This link hangs from a small robot's left shoulder and carries its elbow unit.

- Datum: shoulder roll axis, running fore and aft. x outboard, y rearward, z up.
- Front: servo horn, face at y −25.2, eight M2 threads evenly spaced on a 16 mm circle. Its 10 mm hub stands 2 mm proud and is already fitted when the arm goes on.
- Rear: a flanged bush, 8 mm seat. The link's inner face belongs at y 24.2, ±0.4.
- Elbow unit: flat top at z −57.5, with 2.2 mm holes at x 3 and 23, y ±11.
- The shoulder and its cover lie between, reaching 53 mm from the axis. The cover's rear face is at y 23.3. The arm swings 10° in and 120° out.
- The elbow's lead runs down the rear and must be held.
- Load: 15 N fore or aft at the hand, 168 mm below the axis.
- Indoors; 100 a year.

The link must reach round the shoulder from both ends, so it is a U: two cheeks and a web, folded from 1.52 mm aluminium 5052. The web's upper face lies 56 mm below the axis. The press-in nuts stand 2 mm above it, just outside the shoulder's 53 mm.

The front cheek ends in a half ring with five screw holes. Its open side lets it slide over the hub, which a closed hole could not pass between fixed cheeks. The rear cheek has a round eye for the bush.

The bush floats endways, so the front cheek takes the whole fore-and-aft load. An 11 mm slot eases its bend and leaves 22 mm of metal. With the horn taken as a hinge, the stress there is 15 × 56 / (22 × 1.52² / 6) = 99 MPa, about half of yield.

Two slots in the rear cheek take a tie for the elbow's lead. Inside the cheek only 0.9 mm is left to the shoulder's cover, or 0.5 mm if the cheek stands 0.4 mm too far in. A common 2.5 mm cable tie is about 1 mm thick and would rub on the cover when the arm is raised, so the lead is tied with flat lacing tape, at most 0.4 mm thick. Only a single layer lies inside the cheek, which leaves 0.1 mm at worst; the knot sits outside, on the lead.

CAD program (FreeCAD, mm):

```python
"""Left upper arm."""

import math
import FreeCAD as App
import Part
from FreeCAD import Vector

UPPER_ARM = 70
T = 1.52  # bracket sheet
R = T  # inside bend radius
BEND_SLOT = 11  # eases the front bend
SPARE_HOLE = 1.6
M2_CLEAR = 2.2
NUT_HOLE = 3
SERVO_H = 38
LUG_H = 1.2
HALF = SERVO_H / 2 + LUG_H
EAR = 2.7  # metal round a screw's centre
HORN_UP = 5
HORN_PCR = 8
IDLER_UP = 4
HORN_FACE, IDLER_FACE = HALF + HORN_UP, HALF + IDLER_UP
IDLER_EYE = 8
BUSH_SEAT = 8
ARM_IN, ARM_OUT = -3.5, 29.5
HOLDER_UP = 11  # elbow axis to the holder's web
ARM_WEB = UPPER_ARM - HOLDER_UP - 2 * T
ARM_SCREWS = [(u, y) for u in (3, 23) for y in (-11, 11)]
ARM_SPARES = [(27, y) for y in (-17, 0, 17)]
ARM_TIE = (8, -34)  # for flat lacing tape; a cable tie would rub on the shoulder's cover
TIE_SLOT, TIE_BAR = (2, 4), 4


def outline(y, *corners):
    """A cheek from y to y + T with the given (x, z) corners; a third number rounds its corner."""
    points = [Vector(c[0], y, c[1]) for c in corners]
    plate = Part.Face(Part.makePolygon(points + points[:1])).extrude(Vector(0, T, 0))
    for c in corners:
        if len(c) > 2:
            middle = Vector(c[0], y + T / 2, c[1])
            edges = [e for e in plate.Edges if e.CenterOfMass.isEqual(middle, 1e-4)]
            plate = plate.makeFillet(c[2], edges)
    return plate


def disc(centre, radius):
    """A round through a cheek's thickness."""
    return Part.makeCylinder(radius, T, centre, Vector(0, 1, 0))


def holes(plate, centres, diameter):
    return plate.cut([Part.makeCylinder(diameter / 2, T, Vector(x, y, -ARM_WEB - T)) for x, y in centres])


def bend(start, end, first, second, t=T):
    """A right-angle bend, inside radius t, on the inside corner from start to end; its legs run toward first and second."""
    start, end, first, second = Vector(*start), Vector(*end), Vector(*first), Vector(*second)
    centre = start + (first + second) * t
    middle = (first + second).normalize()
    quarter = Part.Wire([
        Part.LineSegment(centre - first * t, centre - first * (2 * t)).toShape(),
        Part.Arc(centre - first * (2 * t), centre - middle * (2 * t), centre - second * (2 * t)).toShape(),
        Part.LineSegment(centre - second * (2 * t), centre - second * t).toShape(),
        Part.Arc(centre - second * t, centre - middle * t, centre - first * t).toShape(),
    ])
    return Part.Face(quarter).extrude(end - start)


def horn_eye(plate, centre, opening):
    """The half ring with five screw holes that slides onto a horn's hub."""
    def polar(radius, angle):
        a = math.radians(angle)
        return Vector(radius * math.cos(a), 0, radius * math.sin(a))

    def at(radius, angle):
        return centre + polar(radius, opening + angle)

    inner, outer = HORN_PCR - EAR, HORN_PCR + EAR
    tip = polar(EAR, opening)
    ring = Part.Wire([
        Part.Arc(at(outer, 90), at(outer, 180), at(outer, 270)).toShape(),
        Part.Arc(at(outer, 270), at(HORN_PCR, 270) + tip, at(inner, 270)).toShape(),
        Part.Arc(at(inner, 270), at(inner, 180), at(inner, 90)).toShape(),
        Part.Arc(at(inner, 90), at(HORN_PCR, 90) + tip, at(outer, 90)).toShape(),
    ])
    plate = plate.cut(disc(centre, HORN_PCR - 1))
    plate = plate.fuse(Part.Face(ring).extrude(Vector(0, T, 0)))
    return plate.cut([disc(at(HORN_PCR, a), M2_CLEAR / 2) for a in (90, 135, 180, 225, 270)])


def idler_eye(plate, centre):
    return plate.fuse(disc(centre, IDLER_EYE)).cut(disc(centre, BUSH_SEAT / 2))


def tie_bridge(plate, centre):
    """Two slots for the tie that holds a lead."""
    r = TIE_SLOT[0] / 2
    h = TIE_SLOT[1] / 2 - r
    for side in (-1, 1):
        c = centre + Vector(side * (TIE_BAR + TIE_SLOT[0]) / 2, 0, 0)
        a, b = c + Vector(-r, 0, -h), c + Vector(r, 0, -h)
        d, e = c + Vector(r, 0, h), c + Vector(-r, 0, h)
        slot = Part.Wire([
            Part.Arc(a, c + Vector(0, 0, -h - r), b).toShape(),
            Part.LineSegment(b, d).toShape(),
            Part.Arc(d, c + Vector(0, 0, h + r), e).toShape(),
            Part.LineSegment(e, a).toShape(),
        ])
        plate = plate.cut(Part.Face(slot).extrude(Vector(0, T, 0)))
    return plate


def stirrup_bends(u0, u1, height):
    """The two bends between a link's web and the cheeks that reach back to horn and idler."""
    toward = (0, 0, -math.copysign(1, height))
    return [
        bend((u0, -HORN_FACE, height), (u1, -HORN_FACE, height), (0, 1, 0), toward),
        bend((u0, IDLER_FACE, height), (u1, IDLER_FACE, height), (0, -1, 0), toward),
    ]


low = R - ARM_WEB

y = -HORN_FACE - T
horn_cheek = outline(y, (ARM_IN, low), (ARM_OUT, low), (ARM_OUT - 2, -24, 12), (7.5, 6.5), (ARM_IN, -6))
horn_cheek = horn_eye(horn_cheek, Vector(0, y, 0), 135)

y = IDLER_FACE
idler_cheek = outline(y, (ARM_IN, low), (ARM_OUT, low), (ARM_OUT - 2, -31, 12), (6, 4.5), (ARM_IN, 0))
idler_cheek = idler_eye(idler_cheek, Vector(0, y, 0))
idler_cheek = tie_bridge(idler_cheek, Vector(ARM_TIE[0], y, ARM_TIE[1]))

web = Part.makeBox(ARM_OUT - ARM_IN, HORN_FACE + IDLER_FACE - 2 * R, T,
                   Vector(ARM_IN, R - HORN_FACE, -ARM_WEB - T))
web = holes(web, ARM_SCREWS, NUT_HOLE)
web = holes(web, ARM_SPARES, SPARE_HOLE)

arm = web.multiFuse([horn_cheek, idler_cheek] + stirrup_bends(ARM_IN, ARM_OUT, -ARM_WEB)).removeSplitter()

# slot that eases the front bend
size = 2 * (T + R)
arm = arm.cut(Part.makeBox(BEND_SLOT, size, size,
                           Vector((ARM_IN + ARM_OUT - BEND_SLOT) / 2, R - HORN_FACE - size, low - size)))

result = arm.removeSplitter()
Part.show(result)
```
